This rod takes an air cylinder's push to a guided slide: 6,033 N out and 2,803 N back at 10 bar, over 100 mm.

Lengths count forward from the piston's hub face, on which the rod bears. The piston has an M12 x 1.25 thread through its 17.5 mm length, with a 12.5 mm centring bore in the first 3.5 mm. Anaerobic sealant locks this thread and keeps air from passing through the piston. The rod runs in a 20 mm plain bush and through a 20 mm lip seal. At home the cylinder's nose ends at 126.5 mm. The slide screws onto M16 x 1.5, with an 8 mm lock nut, and the tip must be at 164 mm.

During assembly the cap with its seal is pushed on over the slide's end. The rod has to be held while it is tightened, with no tool on the running surface. The air is filtered. 50 a year.

Stainless 303 bar turns easily and needs no plating to run in a seal. Both ends are turned and the flats milled. The 20 mm surface is then ground together with its 12.5 mm pilot in one holding, so that piston and rod share an axis.

The shoulder for the M16 end lies at 136 mm, 9.5 mm clear of the nose. That leaves a 28 mm end: the nut, and some 18 mm for the slide.

Behind this shoulder are two flats, 17 mm across and 6.5 mm long, for a spanner. They never reach the sealing lip in service, but the seal passes them in assembly. They therefore end in 30 degree ramps, and the shoulder has a 2 mm long lead-in.

The reliefs are the weak sections. Thrust gives 6,033 / 150 mm² = 40 MPa at the front one, the return 2,803 / 82 mm² = 34 MPa at the piston's.

CAD program (CadQuery, mm):

```python
"""Piston rod. z = 0 is the shoulder that bears on the piston's hub face; forward, toward the slide, is -z."""

import math
import cadquery as cq

CAP_T = 15
BARREL_L = 122
SPIGOT_L = 4
SPIGOT_EDGE = 0.3
PISTON_T = 12
HUB_L = 5.5
PAD_T = 3
PAD_SEAT = 2
ROD_D = 20
ROD_PLAY = 0.03
STUD_D = 12
STUD_L = 16
STUD_RELIEF = (10.2, 2)
STUD_PILOT_D = 12.5
STUD_PILOT_L = 3
ROD_END_D = 16
ROD_END_L = 28
ROD_END_RELIEF = (13.8, 3)
ROD_OUT = 21.5  # the M16 end's shoulder ahead of the cap's front face, retracted; the nose stands 12 mm out from that face
FLATS_AF, FLATS_L, FLATS_RAMP = 17, 6.5, 30  # the rod seal's lip rides up the ramp at the flats' end
ROD_LEAD = (2, 0.7)
PARTITION_X = CAP_T + BARREL_L
FRONT_PISTON_X = PARTITION_X - SPIGOT_L - (PAD_T - PAD_SEAT)  # the piston's rear face, behind the cap's front face, retracted
ROD_L = FRONT_PISTON_X - PISTON_T - HUB_L + ROD_OUT


def tan(degrees):
    return math.tan(math.radians(degrees))


def stud_profile(d, length, relief, lead, foot=0):
    """A rod's threaded end as (radius, length from the shoulder), from the tip to the relief's end, which lies at foot."""
    return [(d / 2 - lead, length), (d / 2, length - lead), (d / 2, foot + relief[1]), (relief[0] / 2, foot + relief[1]), (relief[0] / 2, foot)]


STUD = stud_profile(STUD_D, STUD_L, STUD_RELIEF, 1, STUD_PILOT_L)
PILOT_R = (STUD_PILOT_D - ROD_PLAY) / 2
STUD_PILOT = [(PILOT_R - SPIGOT_EDGE, STUD_PILOT_L), (PILOT_R, STUD_PILOT_L - SPIGOT_EDGE), (PILOT_R, 0)]
ROD_END = stud_profile(ROD_END_D, ROD_END_L, ROD_END_RELIEF, 1.2)

r, flat, end = (ROD_D - ROD_PLAY) / 2, FLATS_AF / 2, FLATS_L - ROD_L
rod = (
    cq.Workplane("XZ")
    .polyline([(0, STUD_L), *STUD, *STUD_PILOT, (r - SPIGOT_EDGE, 0), (r, -SPIGOT_EDGE), (r, ROD_LEAD[0] - ROD_L), (r - ROD_LEAD[1], -ROD_L),
               *[(x, -ROD_L - z) for x, z in reversed(ROD_END)], (0, -ROD_L - ROD_END_L)])
    .close()
    .revolve(360, (0, 0, 0), (0, 1, 0))
)
for way in (-1, 1):
    rod = rod.cut(
        cq.Workplane("YZ")
        .polyline([(way * flat, -ROD_L), (way * flat, end), (way * ROD_D, end + (ROD_D - flat) / tan(FLATS_RAMP)), (way * ROD_D, -ROD_L)])
        .close()
        .extrude(ROD_D, both=True)
    )

result = rod
```
